A rubber shaft seal keeps gear grease out of a motor. This part gives its lip a surface to run on, and also passes clamping force along the shaft.

It slides on a shaft of 9.99 mm and fills the 9.5 mm between a ball bearing's inner ring and the hub of a wave generator, both chamfered 0.3 mm at their 10 mm bores. A keyway 3 mm wide runs through the hub's whole length, out to 6.4 mm from the axis. The end screw presses the three together with about 2.5 kN. The seal is for a 12 mm shaft, 7 mm wide, and begins 1.5 mm from the bearing. It is pushed on over this part from the generator's end, after the part is in place. Speed is up to 2,000 rpm, in grease, at up to 80 °C. Both end faces must be square, or they bend the shaft. One per joint, 2,000 joints a year.

At 12 mm and 2,000 rpm the lip rubs at 1.26 m/s for the life of the joint, which would score a soft surface. So the sleeve is 100Cr6, turned, hardened to about 60 HRC and ground all over. A separate sleeve spares the whole shaft that treatment.

Bore, outside and length follow from shaft, seal and gap: 10, 12 and 9.5 mm, with a 1 mm wall. What is left to choose is the ends. Each tapers at 20° over 0.8 mm, down to 11.4 mm. That alone doesn't save the lip from a cut: unstretched, it is up to about 1 mm smaller than its shaft, so it meets the edge of the end face before the taper. Seal makers ask for a taper down to about 10 mm, 1.4 mm less than here, and a 10 mm bore leaves no metal for it. So the seal is pushed on over a smooth tapered cap on the shaft's end, which grows from under 10 mm to 12 mm where it butts against the sleeve. There its rounded rim stands 0.3 mm proud of the sleeve's end, so the lip steps down past the edge, and the sleeve's own taper lifts it to 12 mm. Both ends are alike, so the sleeve can't go on the wrong way round.

The taper and the neighbours' chamfers leave 14.1 mm² of contact at the bearing. At the hub the keyway takes another 1.2 mm², which leaves 12.9 mm². 2,500/12.9 = 194 MPa, which hardened steel carries easily.

The cap is a bench tool, and one serves joint after joint. Its bore is 10 mm deep, for the 9.5 mm of shaft that stand out past the sleeve, and it comes off before the hub's key goes in. The keyway is cut in the hub, so the program builds the sleeve alone.

CAD program (FreeCAD, mm):

```python
"""Seal sleeve."""

import math
import FreeCAD as App
import Part
from FreeCAD import Vector

COVER_H = 7.5
HOUSING_L = 34
FRONT_SEAT = 40.5
SEAL_D = 12
SEAL_LEAD_ANGLE = 20
SLEEVE_LEAD_L = 0.8  # too short to spare the lip by itself: the seal goes on over a tapered cap
SHAFT_D = 10
SLEEVE_EDGE = 0.2
BRIM_T = 2.5
SPLINE_W = 6.5
CAM_L = 10
INNER_RING_TOP = 17
Z_BRIM = COVER_H + HOUSING_L
Z_RING = Z_BRIM + BRIM_T
Z_SPLINE = Z_RING + INNER_RING_TOP
Z_SLEEVE = COVER_H + FRONT_SEAT
Z_CAM_FACE = Z_SPLINE + SPLINE_W
Z_CAM = Z_CAM_FACE - CAM_L
SLEEVE_L = Z_CAM - Z_SLEEVE
SEAL_TAPER = 2 * math.tan(math.radians(SEAL_LEAD_ANGLE))  # on the diameter
SLEEVE_NOSE_D = SEAL_D - SEAL_TAPER * SLEEVE_LEAD_L


def chamfered(corners):
    """Points (radius, 0, height) through corners (diameter, height) or (diameter, height, chamfer)."""
    points, outline = [Vector(c[0] / 2, 0, c[1]) for c in corners], []
    for k, (corner, at) in enumerate(zip(corners, points)):
        neighbours = (points[k - 1], points[(k + 1) % len(points)])
        outline += [at + (other - at).normalize() * corner[2] for other in neighbours] if len(corner) > 2 else [at]
    return outline


def half_section(*corners):
    """A face to revolve about z."""
    outline = chamfered(corners)
    return Part.Face(Part.makePolygon(outline + [outline[0]]))


sleeve = half_section((SHAFT_D, 0, SLEEVE_EDGE), (SLEEVE_NOSE_D, 0), (SEAL_D, SLEEVE_LEAD_L), (SEAL_D, SLEEVE_L - SLEEVE_LEAD_L), (SLEEVE_NOSE_D, SLEEVE_L),
                      (SHAFT_D, SLEEVE_L, SLEEVE_EDGE)).revolve(Vector(0, 0, 0), Vector(0, 0, 1), 360)

result = sleeve
Part.show(result)
```
